Behind each side frame of the measuring machine we need a cover. On the right it encloses a belt drive and keeps fingers out of it; on the left it is there to match. One part should serve both sides.

Take the frame's rear end and the middle of its width as datums, with heights from the rail's seat. The end is 176 mm wide at the top and runs from about 104 mm below to 83 mm above. Its inner side is upright, but its outer side curves in below, to a width of about 145 mm at the bottom. The end face also falls forward by nearly 4 mm from the inner side to the outer. The drive reaches 147 mm back, 92 mm down and 66 mm up. Two threaded posts stand out from the frame, 45 mm either side of the middle and 56 mm up; their length will follow your cover, and their ends take M4 screws.

It carries no load beyond a leaning hand. Dust and oil mist are about, and it is in plain sight. It comes off for service. 400 a year.

This is a deep, light box with round corners, needed 400 times a year. Vacuum forming suits that: one raised tool, a 6 mm ABS sheet, then trimming, drilling, gluing in a small web, and paint. In a frame 50 mm wider all round, about 790 cm² of sheet is drawn out to about 1740 cm², so 6 mm leaves a wall of 2.7 mm on average, close to the 3 mm drawn. A 3 mm sheet would leave only 1.4 mm.

The box is 175 mm wide, half a millimetre inside the frame's full width on each side, and 187 mm high. At 158 mm long it leaves about 8 mm between the drive and its end wall. All sides taper by 3°, so that it comes off the tool. The lower corners have a radius of 34 mm and the upper ones 20 mm, and the end's edge is rounded by 10 mm, which keeps the sheet from thinning too far as it is drawn.

The box alone wouldn't keep fingers out. Its lower outer corner stands clear of the frame, which curves in there, and would leave an opening up to about 17 mm wide at the rim. A 3 mm ABS web, glued inside the rim in that corner, closes it from the bottom to 10 mm above the rail's seat. Its straight edge overlaps the frame's end by 5 to 9 mm, and the slit left between the two, about 4 mm, is too narrow for a finger. Every cap has the web in the same corner, the outer one on the right, so it stays one part. On the left the web lies in the inner corner, behind the frame's end, where nothing is in its way; the outer corner stays open there, but has no drive behind it.

Apart from the web, the shape is symmetrical about its middle, so the same cap fits left and right. Two 5 mm holes in the end wall take the M4 screws into the posts. The screws face the rear, and the cap pulls straight off. The sides have no holes, since these would let dust and oil mist in to the drive.

The part in build123d (millimetres):

```python
"""Rear cap. Its rim lies on z = 0, 0.5 mm behind the frame's end at the inner side; z runs to the rear, y upward from the rail's seat, and x from the middle of the frame's width."""

import math
from build123d import *

Z = Vector(0, 0, 1)
CUT = Mode.SUBTRACT
STANDING = (Align.CENTER, Align.CENTER, Align.MIN)
SIDES = (1, -1)
FRAME_TOP = 83
FRAME_W = 176
CAP_L, CAP_SEAM, CAP_Z, CAP_DRAFT, CAP_POSTS = 158, 0.5, (-104, FRAME_TOP), 3, [(FRAME_W / 2 + s * 45, 56) for s in SIDES]
CAP_WEB = [(-51, -102.5), (-79, 10), (-86, 10), (-86, -102.5, 32.5)]  # its outer edges end within the wall
SHELL = 3


def slope(degrees):
    return math.tan(math.radians(degrees))


def pegs(points, way, d, length, mode=Mode.ADD):
    """A cylinder that starts at each point."""
    with Locations(*(Plane(p, z_dir=way) for p in points)):
        Cylinder(d / 2, length, align=STANDING, mode=mode)


def holes(points, way, d, depth, sink_d=0, sink=0):
    """A hole from each point, counterbored if a size is given."""
    pegs(points, way, d, depth, CUT)
    if sink_d:
        pegs(points, way, sink_d, sink, CUT)


def outline(points, plane=Plane.XY, inset=0):
    """A sketch through corners (u, v), or (u, v, radius) where they are rounded."""
    with BuildSketch() as sketch:
        with BuildLine():
            Polyline(*(p[:2] for p in points), close=True)
        make_face()
        for p in points:
            if len(p) > 2:
                fillet(sketch.vertices().sort_by_distance((*p[:2], 0))[0], p[2])
        if inset:
            offset(amount=-inset, kind=Kind.INTERSECTION)
    face = sketch.face()
    return plane * (face if face.normal_at().Z > 0 else -face)


def cap_body(inset, start):
    """The rear cap's outside, or its room; it rises along z from its rim."""
    x, (low, high), grown = FRAME_W / 2 - CAP_SEAM, CAP_Z, -start * slope(CAP_DRAFT)
    with BuildPart() as part:
        extrude(outline([(-x, low, 34), (x, low, 34), (x, high, 20), (-x, high, 20)], Plane.XY.offset(start), inset - grown), CAP_L - inset - start, taper=CAP_DRAFT)
        fillet(part.edges().group_by(Axis.Z)[-1], 10 - inset)
    return part.part


with BuildPart() as part:
    add(cap_body(0, 0))
    add(cap_body(SHELL, -1), mode=CUT)
    holes([(x - FRAME_W / 2, z, CAP_L) for x, z in CAP_POSTS], -Z, 5, SHELL)
    extrude(outline(CAP_WEB), SHELL)  # glued in; on the right it keeps fingers out where the frame curves in

result = part.part
```
